- Drain connection in the rear wall of a water chiller, normally closed by a plug.
- Datum: outer face of the steel wall, 1.2 mm thick, at the centre of a 20.5 mm hole.
- Outside: a G1/2 plug (ISO 228) with 14 mm of thread, sealed by a flat ring of 21 by 26 mm.
- A 2 mm plate on the wall has a hexagonal window, 27.3 across flats, to take the plug's tightening torque.
- Inside: an M20x1.5 lock nut, 7 mm thick, holds the port to the wall.
- Also inside: a hose of 8 mm bore, pushed on 20 mm and clamped.
- Water with glycol, up to 1.5 bar while the pump runs.
- The sealing face must not cut fingers or seals.
- 400 a year.

Everything here lies on one axis, and the wall's plate wants a hexagon, so I turn the port from 27 mm hexagonal brass bar. Free-cutting brass takes both threads cleanly and stands the water.

The hexagon is 24 mm long. Its G1/2 thread runs 16 mm deep and the drilling 20, so the plug's 14 mm never touch bottom. Beside the thread the flats leave 3 mm of wall. The end face is flat out to 26.5 mm, enough for the 26 mm ring. Beyond it the corners fall away at 30°, and the thread's mouth is broken by 0.3 mm.

Toward the inside, the M20 shank is 10 mm long: 1.2 for the wall, 7 for the nut and 1.8 to spare. A 3 mm relief next to the hexagon lets the thread run out, so the shoulder sits flat on the wall.

The hose tail follows, 28 mm long with a 6 mm bore. The finished port is tumbled to take off burrs.

CAD program (build123d, mm):

```python
"""Drain port."""

from build123d import *

DOWN = (0, 0, -1)
HANGING = (Align.CENTER, Align.CENTER, Align.MAX)
T = 1.2
M4_CLEAR = 5
HOSE_13 = (13, 19)
HOSE_8 = (8, 14)
TAIL = 28
G12 = 20.955
G12_DRILL = 19.1
G12_DEPTH = 16
G12_DRILLED = 20
PORT_AF = 27
PORT_H = 24
PORT_THREAD = 20
PORT_SHANK = 10
PORT_RELIEF = (17.6, -3)
PORT_FACE, PORT_CHAMFER, PORT_MOUTH = 26.5, (31.5, PORT_H - 1.45), 0.3  # the hexagon falls at 30 degrees from the sealing face; the thread's mouth is broken


def at(point, way, x_dir=None):
    return Plane(point, x_dir=x_dir, z_dir=way).location


def pierce(places, d=M4_CLEAR, t=T):
    with Locations(*places):
        Cylinder(d / 2, t, align=HANGING, mode=Mode.SUBTRACT)


def turned(*profile):
    """A solid of revolution from (diameter, z)."""
    with BuildPart() as part:
        with BuildSketch(Plane.XZ):
            Polygon(*[(d / 2, z) for d, z in profile], align=None)
        revolve(axis=Axis.Z)
    return part.part


def hexagon(af, start, end):
    with BuildPart() as part:
        with BuildSketch(Plane.XY.offset(start)):
            RegularPolygon(af / 2, 6, major_radius=False, rotation=30)
        extrude(amount=end - start)
    return part.part


def tail(hose, root, way=1):
    """The outside of a barbed hose tail, from root to tip."""
    d = hose[0]
    return [(d, root), (d, root + way * (TAIL - 6)), (d + 1, root + way * (TAIL - 6)), (d + 1, root + way * (TAIL - 5)), (d - 0.4, root + way * TAIL)]


def waterway(hose):
    return 10 if hose == HOSE_13 else 6


def barb(hose):
    return turned((waterway(hose), 0), *tail(hose, 0), (waterway(hose), TAIL))


hose = HOSE_8

d = PORT_THREAD
with BuildPart() as port:
    add(hexagon(PORT_AF, 0, PORT_H))
    add(turned((0, 0), (PORT_CHAMFER[0], 0), PORT_CHAMFER, (PORT_FACE, PORT_H), (0, PORT_H)), mode=Mode.INTERSECT)
    add(turned((0, -PORT_SHANK), (d - 2, -PORT_SHANK), (d, 1 - PORT_SHANK), (d, PORT_RELIEF[1]), PORT_RELIEF, (PORT_RELIEF[0], 0), (0, 0)))
    add(at((0, 0, -PORT_SHANK), DOWN) * barb(hose))
    pierce([(0, 0, PORT_H)], G12, G12_DEPTH)
    chamfer(port.faces().sort_by(Axis.Z)[-1].inner_wires()[0].edges(), PORT_MOUTH)
    pierce([(0, 0, PORT_H)], G12_DRILL, G12_DRILLED)
    Hole(waterway(hose) / 2)

result = port.part
```
